An inner door of 8 kg swings on two upright pins, one above and one below, each fixed in its own bracket. One design should serve both.

- Bracket: 2 mm stainless plate with a 4 mm hole.
- Door: a 1.5 mm sheet edge with a 6.3 mm hole. It stands 1 mm from the lower bracket and 1.5 mm from the upper one. The brackets can be set 1 mm up or down.
- The door's weight, 78 N, rests on the lower pin. Its centre of mass is 266 mm from the axis and the pins are about 650 mm apart, so each also takes 32 N sideways.
- The door moves by hand, many times a day, in humid air, and is wiped with ethanol.
- During assembly the pin is pushed blind into the door's hole.
- Quantity: 1,600 a year.

Three diameters do three jobs, so the pin is turned from 304 bar in one setting.

- The stem, 3.9 x 2 mm, fills the bracket's hole flush and is welded there.
- The collar, 9 mm across and 1 mm thick, sets the door's distance from the bracket. Below, it carries the door on the ring between 9 and 6.3 mm: 78 N on 32 mm² is 2.4 MPa.
- The journal is 6 mm, with 0.3 mm of play in the door. It reaches 12 mm past the collar, so the door's edge stays on it at every bracket setting.

The thin stem is the weakest section. With both brackets set fully apart, the sideways 32 N acts about 4.3 mm from the upper one's face, which gives 23 MPa. A 0.5 mm chamfer on the tip helps it find the hole.

The part in build123d (millimetres):

```python
"""Pivot pin."""

from build123d import *

CHAMFER = 0.5
PIVOT_T = 2
PIVOT_PIN = [(6, -13, -1), (9, -1, 0), (3.9, 0, PIVOT_T)]


def turned(*profile):
    with BuildPart() as p:
        with BuildSketch(Plane.XZ):
            Polygon(*profile, align=None)
        revolve(axis=Axis.Z)
    return p.part


steps = PIVOT_PIN

(r, start), *outline = [(d / 2, z) for d, *span in steps for z in span]

result = turned((0, start), (r - CHAMFER, start), (r, start + CHAMFER), *outline, (0, outline[-1][1]))
```
